In a drone's outrunner motor this shaft joins rotor, bearings and propeller, turning at up to 14,500 rpm while the propeller pulls up with 45 N. Heights are from the arm's top face: two 5 x 11 x 5 bearings, their inner rings 6.9 mm across, sit at 2.5 to 7.5 and 16 to 21 mm; the rotor's hub, bored 5.00 mm, is pressed on from 22.7 to 26.7 mm, and propellers with a 5 mm bore and hubs 5 to 17 mm thick sit on it under an M5 nut 6.2 mm high. Below, a washer and an M3 screw must hold the rotor in without clamping the bearings, and 600 shafts are needed a year.

The bearings and the propeller both want 5 mm, so the shaft is 5 mm nearly throughout. It is turned from 420 stainless, which can be hardened, and then ground so that the bearing seats run true.

A 6.6 mm collar between 21 and 22.7 mm rests on the upper bearing's inner ring without touching its shield. It also stops the rotor's hub, so the nut clamps propeller and hub against it. The press seat above is 5.02 mm, 0.02 mm over the hub's bore.

The foot ends at 2.4 mm, 0.1 mm below the bearing. The washer tightens on the shaft and leaves that much play. The M3 hole is tapped 7 mm deep.

The thickest hub and its nut end at 26.7 + 17 + 6.2 = 49.9 mm; the shaft ends at 51 mm. A plain end would give the nut no hold, and on the thinnest hub the nut starts at 26.7 + 5 = 31.7 mm, so a full M5 x 0.8 thread is cut from the top down to 31 mm, 20 mm long, when the shaft is turned. The program draws both threads plain, at their full diameters of 5 and 3 mm.

CAD program (CadQuery, mm):

```python
"""Motor shaft."""

import math
import cadquery as cq

BEARING = (5, 11, 5)  # 685ZZ
BEARING_Z = (2.5, 16)
COLUMN_TOP = BEARING_Z[1] + BEARING[2]
COVER_FLOOR = 22.7
PROP_SEAT = 26.7
SHAFT_D = 5
SHAFT_PRESS = 5.02
COLLAR_D = 6.6
SHAFT_TOP = 51  # full M5 x 0.8 thread for 20 mm from the top down, drawn plain at 5 mm
END_FLOAT = 0.1  # the end screw seats on the shaft and cannot clamp the bearings
SHAFT_FOOT, SHAFT_THREAD, SHAFT_DRILLED = BEARING_Z[0] - END_FLOAT, 7, 10


def drilled(radius, face, depth):
    """Half section of a blind hole with its drill point, from the axis to the face; depth is signed."""
    return [(0, face + depth + math.copysign(0.6 * radius, depth)), (radius, face + depth), (radius, face)]


def tapped(face, way, thread, depth):
    """Half section of a blind M3 hole, from the axis to the face."""
    return [*drilled(1.25, face, way * depth)[:2], (1.25, face + way * thread), (1.5, face + way * thread), (1.5, face)]


r, press = SHAFT_D / 2, SHAFT_PRESS / 2
result = (
    cq.Workplane("XZ")
    .polyline([
        *tapped(SHAFT_FOOT, 1, SHAFT_THREAD, SHAFT_DRILLED),
        (r - 0.3, SHAFT_FOOT),
        (r, SHAFT_FOOT + 0.3),
        (r, COLUMN_TOP),
        (COLLAR_D / 2, COLUMN_TOP),
        (COLLAR_D / 2, COVER_FLOOR),
        (press, COVER_FLOOR),
        (press, PROP_SEAT),
        (r, PROP_SEAT),
        (r, SHAFT_TOP - 0.6),
        (r - 0.6, SHAFT_TOP),
        (0, SHAFT_TOP),
    ])
    .close()
    .revolve(360, (0, 0, 0), (0, 1, 0))
)
```
